- Side wall of a chip conveyor's liquid-tight low end, where chains carry magnet bars through oil.
- Sizes in mm: x from the tail edge, z above the floor.
- The bed's top face is level at z 140 as far as x 419, then curves up to 60° at radius 457. The wall's rim follows it 4.1 below, flush with a flange.
- Adjoining sheets are 3 thick mild steel, the tail wall's outer face at x 25. The floor's underside is at z 0 as far as x 764, then rises at 60°. The next side plate joins where the bed's curve ends, square to the bed.
- A chain take-up comes out sideways through a frame on the outer face. The frame's window is 389 x 38.6, centred at x 274.5, z 73.3.
- An oil coupling of 22 diameter enters at x 731, z 20.
- Inside: 229 wide, 5 litres of oil. Outside: up to 100 of coolant.
- 150 a year.

The wall has a curved rim, a large window and a round port, and must weld tight all round. A flat laser-cut plate gives all three in one cut and needs no tooling. S235 welds readily to the mild steel beside it.

Strength doesn't set the thickness. 100 mm of coolant presses with 1 kPa at most, and the tallest strip, 291 at the heel, sees less than 0.75 x 0.001 x (291 / 3)² = 7.1 MPa. I use 3 mm to match the neighbours at the welds.

The window is 391 x 40.6, 1 mm larger all round than the frame's. Its edge then stays out of the take-up's way, and oil in the frame drains inward over it. Five litres on 229 x 736 of floor stand about 30 deep, so the window's lower edge at z 53 is some 20 above the oil.

The port is 22.2 across, which lets the coupling drop in for welding. Its lower edge lies 6 above the inside of the floor.

The part in CadQuery (millimetres):

```python
"""Near boot side, drawn lying flat: x from the tail edge, y is the height above the floor, and the plate's middle lies on z = 0."""

from math import cos, pi, radians, sin, tan
import cadquery as cq

CORNER = 2
BED_T = 2.5
GASKET_T = 1.6
INFEED_Z = 140
TAIL_WALL_X, INFEED_L = 25, 394
INCLINE = 60  # degrees: the rise
LOWER_R, NOSE_R = 457, 101.6
BODY_DEPTH = 140
WALL = 3
OIL_X = 731
OIL_Z = 20
OIL_BOSS_D = 22
PITCH = 31.75
HEAD_TEETH = 15
TAIL_TEETH = 8
POCKET_X = 52
POCKET_L = 445
WINDOW_L = 389
WINDOW_H = 38.6
WALL_RELIEF = 2


def curve_point(angle, rise):
    """A point on the lower curve, angle radians past its start, rise to the left of the line."""
    r = LOWER_R - rise
    return TAIL_WALL_X + INFEED_L + r * sin(angle), INFEED_Z + LOWER_R - r * cos(angle)


SLOPE = radians(INCLINE)
RIM = -BED_T - GASKET_T  # rise of the flanges' top face
BOOT_SEAM = curve_point(SLOPE, -BODY_DEPTH)
HEEL_X = BOOT_SEAM[0] - BOOT_SEAM[1] / tan(SLOPE)
HEAD_R, TAIL_R = PITCH / 2 / sin(pi / HEAD_TEETH), PITCH / 2 / sin(pi / TAIL_TEETH)
CHAIN_DEPTH = NOSE_R - HEAD_R
TAIL_Z = INFEED_Z - CHAIN_DEPTH - TAIL_R
POCKET_MID = POCKET_X + POCKET_L / 2


def make_far_boot_side():
    window = (
        cq.Workplane("XY")
        .box(WINDOW_L + WALL_RELIEF, WINDOW_H + WALL_RELIEF, 2 * WALL)
        .edges("|Z").fillet(CORNER)
        .translate((POCKET_MID, TAIL_Z, 0))
    )
    return (
        cq.Workplane("XY")
        .moveTo(TAIL_WALL_X, INFEED_Z + RIM)
        .lineTo(*curve_point(0, RIM))
        .threePointArc(curve_point(SLOPE / 2, RIM), curve_point(SLOPE, RIM))
        .lineTo(*BOOT_SEAM)
        .lineTo(HEEL_X, 0)
        .lineTo(TAIL_WALL_X, 0)
        .close()
        .extrude(WALL / 2, both=True)
        .cut(window)
    )


side = (
    make_far_boot_side()
    .faces(">Z").workplane(origin=(0, 0, 0))
    .pushPoints([(OIL_X, OIL_Z)])
    .hole(OIL_BOSS_D + 0.2)
)

result = side
```
